This plate closes the right gearbox of a tracked robot and carries the driven axle through the hull's wall. Datum: axle axis and the gearbox case's joint face; x forward, z up, y outward, in mm.

The wall is 1.5 thick from y 7.5, with a 26.3 hole. Floor (z -20.5) and deck (z 32.5) meet it in 4 mm inside radii. The wheel starts at y 34 and pulls 250 N at y 55.

Axle bearings, 10 x 22 x 6, start at y 2.5 and 22.5, with a 22 x 1 circlip inboard and a 13 x 20 x 4 seal against mud outboard. The pinion's 8 x 16 x 5 bearing starts at y 0, at (28.4, 6).

The case spans x -19.5 to 55.4, z -19.5 to 31.5. M3 threads: (-15.5, ±15.5), (42, -14), (42, 26). Dowels, 3 mm: (14, -16), (28, 25). Wall holes, 4.5 mm: (-15, ±8.5), (29, -11), (14, 19.5). 100 a year.

Two shafts must stay parallel at a fixed distance, so every bearing bore is milled from the joint face in one set-up. 6061-T6 is light and stiff enough, and at 100 a year a casting wouldn't repay its tooling.

The plate fills the 7.5 mm between case and wall. A 26 mm nose runs through the wall to y 33, 1 mm short of the wheel, and brings the outer bearing close to the load. That bearing still carries 250 × 49.5 / 20 = 620 N.

One 22.01 mm bore takes both axle bearings, whose outer rings slide in. The outer one stops on a shoulder at y 28.5, a groove for the circlip holds the inner one, and the seal has its own 20 mm seat at the tip.

The pinion bearing's seat is 0.3 mm deeper than the bearing, so closing the case can't load it endwise.

A 3 mm bevel clears the hull's bends. The case screws' heads are sunk, four M4 threads face the wall, and a 6 mm deep pocket saves weight.

The part in CadQuery (millimetres):

```python
"""Right gearbox plate.

The origin is the brief's datum, but here X is forward, Y up and Z outward: the brief's z is Y, and its y is Z.
Names that end in _Y are distances from the robot's middle plane, from which the joint face lies at 119.
"""

from math import sqrt
import cadquery as cq

CLEAR = {2: 2.3, 2.5: 2.8, 3: 3.4, 4: 4.5, 8: 8.3, 12: 12.3}
EDGE, FINE_EDGE = 0.4, 0.3
AXLE_COLLAR_D = 13
AXLE_BEARING, AXLE_BEARING_Y = (10, 22, 6), (121.5, 141.5)
AXLE_SEAT_D = AXLE_BEARING[1] + 0.01  # H7: the standing outer rings slide in, and only the turning inner rings are tight
SEAL, NOSE_D, NOSE_Y = (AXLE_COLLAR_D, 20, 4), 26, 152
SEAT_Y = AXLE_BEARING_Y[1] + AXLE_BEARING[2]
CIRCLIP_GROOVE = (23, 1.1)
MODULE = 1
GEAR_TEETH = 32
PINION_TEETH = 26
LAY_UP = 6
LAY_X = sqrt((MODULE * (GEAR_TEETH + PINION_TEETH) / 2) ** 2 - LAY_UP**2)
MITRE_BACK = 23
LAY_BEARING = (8, 16, 5)
LAY_SEAT_D = LAY_BEARING[1] + 0.01
LAY_FLOAT = 0.3
LAY_RELIEF = (13, 0.7)
PLATE_Y = (119, 126.5)
MOTOR_X = LAY_X + MITRE_BACK + 4
CASE_LOW = 19.5
CASE_TOP = 31.5
CASE_OUTLINE = [(-CASE_LOW, -CASE_LOW), (MOTOR_X, -CASE_LOW), (MOTOR_X, CASE_TOP), (38, CASE_TOP), (-CASE_LOW, CASE_LOW)]
CASE_CORNER = 4
PLATE_BEVEL = 3
CASE_SCREWS = [(-15.5, -15.5), (-15.5, 15.5), (42, -14), (42, 26)]
CASE_DOWELS = [(14, -16), (28, 25)]
WALL_SCREWS = [(-15, -8.5), (-15, 8.5), (29, -11), (14, 19.5)]
CASE_SINK = (6, 3.5)
DOWEL = (3, 10)
DOWEL_SLIP = DOWEL[0] + 0.03
PLATE_POCKET, PLATE_POCKET_X, PLATE_POCKET_DEPTH = (13, 31, 3.5), 45, 6


def seat(d, depth, lead=EDGE):
    """The cutter of a bore up from the origin, with a lead-in."""
    r = d / 2
    return (
        cq.Workplane("XZ")
        .polyline([(0, 0), (r + lead, 0), (r, lead), (r, depth), (0, depth)])
        .close()
        .revolve(360, (0, 0), (0, 1))
    )


def axle_bore(y):
    """The cutter for the seats of bearings, circlip and seal along Z, in a housing whose origin lies at y."""
    bearings = seat(AXLE_SEAT_D, SEAT_Y - PLATE_Y[0]).translate((0, 0, PLATE_Y[0] - y))
    seal = seat(SEAL[1], NOSE_Y - SEAT_Y).rotate((0, 0, 0), (1, 0, 0), 180).translate((0, 0, NOSE_Y - y))
    groove_d, groove_width = CIRCLIP_GROOVE
    circlip = cq.Workplane("XY", origin=(0, 0, AXLE_BEARING_Y[0] - y)).circle(groove_d / 2).extrude(-groove_width)
    return bearings.union(seal).union(circlip)


def case_outline():
    return cq.Sketch().polygon(CASE_OUTLINE + CASE_OUTLINE[:1]).vertices("not >X").fillet(CASE_CORNER)


def plate_pocket():
    width, height, corner = PLATE_POCKET
    return cq.Sketch().rect(width, height).vertices().fillet(corner)


def make_right_gearbox_plate():
    thickness = PLATE_Y[1] - PLATE_Y[0]
    top = cq.Workplane("XY", origin=(0, 0, thickness))

    plate = cq.Workplane("XY").placeSketch(case_outline()).extrude(thickness).faces(">Z").chamfer(PLATE_BEVEL)
    pocket = (
        cq.Workplane("XY", origin=(PLATE_POCKET_X, LAY_UP, thickness))
        .placeSketch(plate_pocket())
        .extrude(-PLATE_POCKET_DEPTH)
    )
    nose = cq.Workplane("XY").circle(NOSE_D / 2).extrude(NOSE_Y - PLATE_Y[0]).faces(">Z").chamfer(EDGE)
    plate = plate.cut(pocket).union(nose).cut(axle_bore(PLATE_Y[0]))

    lay_depth = LAY_BEARING[2] + LAY_FLOAT
    lay_relief = cq.Workplane("XY").circle(LAY_RELIEF[0] / 2).extrude(lay_depth + LAY_RELIEF[1])
    plate = plate.cut(seat(LAY_SEAT_D, lay_depth).union(lay_relief).translate((LAY_X, LAY_UP, 0)))

    plate = plate.copyWorkplane(top).pushPoints(CASE_SCREWS).cboreHole(CLEAR[3], *CASE_SINK)
    plate = plate.copyWorkplane(top).pushPoints(WALL_SCREWS).hole(4)
    for x, y in CASE_DOWELS:
        plate = plate.cut(seat(DOWEL_SLIP, thickness, FINE_EDGE).translate((x, y, 0)))
    return plate


result = make_right_gearbox_plate()
```
